Behind the elbow of a robot arm, a multi-way plug needs a housing with a removable lid. You design the wall between elbow and lid.

The datum is the machined shoulder on the elbow's round stub, which is 120 mm across. From it stands a spigot 113.7 mm across and 3 high. The lid has the same spigot, facing back at you. The plug hangs from the lid and ends 37 mm below the lid's seat; its cables then turn into the open stub. Four long M4 screws pass inside, on a 102 mm circle, and clamp lid, wall and elbow together.

Apart from the clamping, the wall carries only the light pull of a cable conduit on the lid. It rides on a moving arm, so keep it light. Coolant splashes it and must not reach the plug; at assembly, both of its seats get liquid gasket. Yearly need: 300.

With a spigot at each end and the screws inside, the wall can be a plain ring without any holes. That is a length of drawn tube, sawn square at both ends and painted; it needs no machining. Bare sawn ends would let coolant seep in; the liquid gasket on both seats fills the saw marks and shuts it out.

The tube is 120.65 mm across with a wall of 3.175 mm. Its bore of 114.3 mm slips over the 113.7 mm spigots with 0.3 mm of play a side, so the drawn bore can stay as it comes. The outside lies nearly flush with the 120 mm stub.

The length is 41 mm. The plug reaches 37 mm down from the lid, so it ends 4 mm before the elbow's shoulder, and its cables can turn in the stub.

Aluminium 6061 keeps the ring to about 130 g. The screws load it only in compression, on nearly the whole ring of its end face.

The part in CadQuery (millimetres):

```python
"""Rear can."""

import cadquery as cq

CAN_D = 120.65
CAN_WALL = 3.175
CAN_L = 41


def tube(d, wall, length):
    return cq.Workplane("XY").circle(d / 2).circle(d / 2 - wall).extrude(length)


result = tube(CAN_D, CAN_WALL, CAN_L)
```
